On each side of a robot's knee, this round cover hides the end of a plastic drum, 82 mm across, which is split upright into a front and a back shin cover. The drum's end is flat at its middle line and falls away by about 0.45 mm toward front and back; the part stays on the front cover, while the back one must still pull off rearward for service. The thigh's covers swing round it with an opening of 90 mm, it sees only knocks and scuffs indoors, and it is painted to match its neighbours; 400 a year.

I bond it to the front cover only, so the back cover slides out from beneath it. At 86 mm across it overhangs the drum by 2 mm, which hides the split and the drum's edge, and it leaves 2 mm to the thigh's opening all round.

The cap is a shallow dish, 9 mm high. Its back is hollowed to leave a flat rim 6 mm wide, of which the outer 2 mm overhang, so glue goes on the front half of a 4 mm ring. The glue also fills the 0.45 mm by which the drum's end falls away. The front is about 2 mm thick and crowned by 1 mm, and a bevel at the edge lets knocks glance off.

Sintered PA12 is tough enough for this and takes paint. The powder carries the hollow while it is built, so the walls need neither draft nor supports.

CAD program (OpenSCAD, mm):

```openscad
// Knee cap.

$fn = 192;

KNEE_CAP = 86;
KNEE_CAP_X = [34, 43];

high = KNEE_CAP_X[1] - KNEE_CAP_X[0];

rotate_extrude()
    polygon([
        [0, high],
        [KNEE_CAP / 2 - 2, high - 1],
        [KNEE_CAP / 2, high - 3],
        [KNEE_CAP / 2, 0],
        [KNEE_CAP / 2 - 6, 0],
        [KNEE_CAP / 2 - 6, high - 3],
        [0, high - 2]
    ]);
```
